Eight sliding bars per pole share 2000 A in a three-pole switch, each bridging an upper and a lower copper finger whose tips are 60 mm apart; 48,000 bars are needed a year. A carrier 40 mm high holds the bar at mid-length in a slot 11.45 mm wide and pushes it sideways on and off the fingers, sometimes 0.5 mm off centre across their thickness, while a 77 N spring presses it on through a steel yoke, 28 mm long and 13 mm wide inside, whose web lies 8 mm above the finger faces. Steel arc plates beyond its ends leave 99 mm for its length.

At 92 mm long, the bar overlaps each finger by 16 mm and stays 3.5 mm clear of the arc plates at each end. It is 14 mm wide, and 8 mm thick to fill the height under the yoke's web.

The middle is notched to an 11 mm waist, 41.2 mm long. The waist fits the carrier's slot and the yoke, and its shoulders keep the bar from sliding out endways. It is also the smallest section: 250 A / 88 mm² = 2.8 A/mm².

Over the last 20 mm at each end the long edges have 25° lead-ins, 3 mm wide and 1.4 mm deep, so a bar that arrives off centre rides up onto the finger instead of butting against it. They are on both faces and both sides, so the bar can be fitted any way round.

For 48,000 a year, copper strip drawn to the 14 mm width is notched and parted in a die, and only the lead-ins are milled. Silver plating keeps the wiping joints low in resistance.

The part in CadQuery (millimetres):

```python
"""Bridge bar. Bevelled on both sides, it goes in any way round."""

from math import radians, tan
import cadquery as cq

BRIDGE_L, BRIDGE_W, BRIDGE_T, BRIDGE_R, BRIDGE_BEVEL = 92, 14, 8, 4, 3
BRIDGE_LEAD = 25  # slope of a bar's lead-ins, which centre the carrier on the fingers
CARRIER_H = 40
WAIST, WAIST_L, WAIST_R = 11, CARRIER_H + 1.2, 1
BEVEL_L = 20


def bridge_bevels():
    """The four lead-ins of a bar's end, drawn on until they meet."""
    half = [(0, BRIDGE_W / 2 - BRIDGE_BEVEL), (BRIDGE_W / 2 + 1, -BRIDGE_BEVEL - 1), (-BRIDGE_W / 2 - 1, -BRIDGE_BEVEL - 1)]
    peak, right, left = [(x, BRIDGE_T / 2 + run * tan(radians(BRIDGE_LEAD))) for x, run in half]
    return [left, peak, right, *[(-x, -y) for x, y in (left, peak, right)]]


bar = (
    cq.Workplane("XY")
    .box(BRIDGE_W, BRIDGE_L, BRIDGE_T, centered=(True, True, False))
    .edges("|Z")
    .fillet(BRIDGE_R)
)

# the waist keeps it in the carrier
waist = (
    cq.Workplane("XY")
    .pushPoints([(-BRIDGE_W, 0), (BRIDGE_W, 0)])
    .rect(2 * BRIDGE_W - WAIST, WAIST_L)
    .extrude(BRIDGE_T)
    .edges("|Z")
    .fillet(WAIST_R)
)

bevel = (
    cq.Workplane("XZ", origin=(0, BRIDGE_L / 2, BRIDGE_T / 2))
    .circle(BRIDGE_W)
    .polyline(bridge_bevels())
    .close()
    .extrude(BEVEL_L)
)

result = bar.cut(waist).cut(bevel).cut(bevel.mirror("XZ"))
```
